This part hangs under a post at the front of a 209 kg floor robot and carries the castor and the bumper's guides. 300 a year, wet floor below.

Datum: middle of the nose, x sideways, y rearward.
- Post: 50 × 40 mm steel hollow section, centred at (0, 144), coming down from above and cut to length to suit.
- Castor: 100 kg rating, four M6 screws from below at (±42, 75) and (±42, 115), mounting face 100 mm up. Its wheel touches the floor between y 67 and 123.
- Bumper guides: M5 at (±117, 81) and (±143, 81).
- Bumper switches: M3 at (±92, 58) and (±92, 72).
- Four floor sensors, hung from below, with 40 × 12 mm lamps that stand up through the plate, long way along y, at (±176, 100) and (±260, 160); M2.5 screws 27 mm before and behind each centre.
- The bumper's steel tabs, x 82 to 150, rest at y 33 and must stop after 10 mm.
- A fifth floor sensor rides on the bumper. Its body, x -21 to 21, hangs down to 99 mm above the floor and reaches back to y 52.5 at rest.
- Brush deck: keep outside 141 mm radius about (-123, 280) and (123, 350).

Everything here mounts on one level, so a single flat plate does it: S235, laser-cut, tapped, welded to the post and coated with the frame. The tapping holes for M2.5 and M3 are too small to laser in 6 mm plate and are drilled.

The castor sets the thickness. Its rated 981 N, with the wheel swung fully forward, acts 57 mm ahead of the post's front face, which makes 56 N m. At 6 mm, even if only the 62 mm width around the post worked, that is 56,000 / (62 × 6² / 6) = 150 MPa, under the steel's 235 MPa. Six millimetres also gives full threads for the M6 screws, so no nuts are needed.

Opposite the bumper's tabs the front edge lies at y 43 and is itself the stop. Between them it steps back to y 63, which clears the bumper's own sensor by half a millimetre at full travel. Arms sweep back on both sides to the outer floor sensors, and the rear edge is cut away around the brush deck. The tongue under the post is 6 mm wider than the post on each side, for the weld. A 12 mm hole in it vents the post for coating and drains it.

The model, in CadQuery:

```python
"""Nose plate."""

import cadquery as cq

SIDES = (-1, 1)

BUMPER_TRAVEL = 10
POST_Y = 144
NOSE_Z = 100
NOSE_T = 6
CASTER_Y = 95
CASTER_SCREWS = [(s * 42, CASTER_Y + y) for y in (-20, 20) for s in SIDES]
TAB_Y = 33
GUIDE_X = 130
GUIDE_BLOCK = (40, 36, 24)
GUIDE_SPRING_L = 30
GUIDE_HOLES = [(s * GUIDE_X + x, TAB_Y + GUIDE_SPRING_L + GUIDE_BLOCK[1] / 2) for s in SIDES for x in (-13, 13)]
DROP_LAMP = (40, 12)
DROP_AT = [(s * x, y) for x, y in ((176, 100), (260, 160)) for s in SIDES]
DROP_HOLES = [(x, y + dy) for x, y in DROP_AT for dy in (-27, 27)]
SWITCH_AT = [(s * 92, TAB_Y + BUMPER_TRAVEL + 19) for s in SIDES]
SWITCH_HOLES = [(x, y + dy) for x, y in SWITCH_AT for dy in (10, -4)]


def mirrored(half):
    """A whole outline from its right half."""
    return [*half, *((-u, v) for u, v in half[::-1] if u)]


front = TAB_Y + BUMPER_TRAVEL
outline = mirrored([(70, 63), (80, front), (160, front), (194, 68), (272, 124), (272, 196), (248, 196), (236, 150), (194, 136), (70, 128), (31, 142), (31, POST_Y + 26)])
profile = cq.Sketch().polygon([*outline, outline[0]]).vertices().fillet(4)

plate = (
    cq.Workplane("XY", origin=(0, 0, NOSE_Z))
    .placeSketch(profile)
    .extrude(NOSE_T)
    .faces(">Z")
    .workplane(origin=(0, 0, 0))
    .pushPoints([(0, POST_Y)])
    .hole(12)  # vents and drains the post
    .pushPoints(DROP_AT)
    .slot2D(DROP_LAMP[0] + 1, DROP_LAMP[1] + 1, 90)
    .cutThruAll()
    .pushPoints(CASTER_SCREWS)
    .hole(6)
    .pushPoints(GUIDE_HOLES)
    .hole(5)
    .pushPoints(DROP_HOLES)
    .hole(2.5)
    .pushPoints(SWITCH_HOLES)
    .hole(3)
)

result = plate
```
